Design the piece that joins a motor's outer magnet ring to its shaft. The motor runs full of filtered lake or sea water at 3,400 rpm.

Datum: the front face of the shaft's forward bush; distances run forward from it.
- Shaft: 10 mm, ending at 18, with a 3 mm cross hole at 12 for a pin 20 mm long.
- Magnet ring: 55 mm bore, 60 outside, front end at 4. It reaches back over the stator.
- The stator's coils start 1 mm behind the datum, between radii 15 and 23.
- The bush's flange is 18 mm across. Going astern, the shaft's 100 N of thrust must pass from this piece into it.
- The housing's bore is 64 mm. From 7 forward, ribs leave only a radius of 23 free.

Peak torque is 1.6 N m. Cooling water enters through an 8 mm hole ahead of this piece and must get past it to the coils. Yearly need: 200.

Everything here is round and has to run true, so I turn it from stainless 316 bar. It needs no coating in salt water.

The ribs leave a radius of 23 from 7 mm forward, so the flange that carries the ring sits behind them, as a disc 60 mm across and 2 mm thick. Its 3 mm spigot centres the magnet ring, and the disc's face sets the ring's position. The ring is bonded there. At 1.6 N m the glue round the spigot sees only about 0.17 MPa.

Ahead of the disc a 20 mm boss, 12 long, takes the cross pin in its middle. Each end of the pin carries 1.6 / 0.010 = 160 N. Behind the disc, a raised face 18 mm across meets the bush's flange and takes the thrust astern.

Four 8 mm holes on a 19 mm radius let water through to the coils. Together they have four times the inlet's area.

The model, in build123d:

```python
"""Rotor hub. Carries the magnet ring; z runs aft from the end of its boss."""

from build123d import *

LEAD_IN = 0.5  # chamfer on ends and mouths that go together
TUBE_X = -221
BUSH_FLANGE = (18, 1)
RING_D = 60
RING_BORE_D = 55
SHAFT_D = 10
GLUE_PLAY = 0.06
ROTOR_PIN_X = -234
PIN_D = 3
HUB_FACE_X, HUB_L = TUBE_X - BUSH_FLANGE[1], 18


def circle(radius, count, start=0):
    return [Rot(0, 0, start + k * 360 / count) * Pos(radius, 0) for k in range(count)]


def outline(*points, plane=Plane.XZ):
    """A polygon on a plane; a corner with a third number is rounded to that radius."""
    with BuildSketch(plane) as sketch:
        Polygon(*(p[:2] for p in points), align=None)
        for p in points:
            if len(p) > 2:
                fillet(sketch.vertices().sort_by_distance((p[0], p[1], 0))[0], p[2])
    return sketch.sketch


HUB_BOSS_D, HUB_DISC, HUB_SPIGOT, HUB_THRUST_D = 20, (12, 14), 17, BUSH_FLANGE[0]  # faces of the disc and the spigot, from the boss's end
HUB_VENTS, HUB_VENT_D, HUB_PIN_Z = circle(19, 4, 45), 8, ROTOR_PIN_X - HUB_FACE_X + HUB_L

bore_r, boss_r, spigot_r = SHAFT_D / 2, HUB_BOSS_D / 2, (RING_BORE_D - GLUE_PLAY) / 2
with BuildPart() as hub:
    revolve(outline((bore_r, LEAD_IN), (bore_r + LEAD_IN, 0), (boss_r - LEAD_IN, 0), (boss_r, LEAD_IN), (boss_r, HUB_DISC[0]), (RING_D / 2, HUB_DISC[0]), (RING_D / 2, HUB_DISC[1]),
                    (spigot_r, HUB_DISC[1]), (spigot_r, HUB_SPIGOT - LEAD_IN), (spigot_r - LEAD_IN, HUB_SPIGOT), (HUB_THRUST_D / 2, HUB_SPIGOT), (HUB_THRUST_D / 2, HUB_L),
                    (bore_r + LEAD_IN, HUB_L), (bore_r, HUB_L - LEAD_IN)))
    with Locations(*HUB_VENTS):
        Hole(HUB_VENT_D / 2)
    with Locations((0, 0, HUB_PIN_Z)):
        Cylinder(PIN_D / 2, HUB_BOSS_D + 2, rotation=(0, 90, 0), mode=Mode.SUBTRACT)

result = hub.part
```
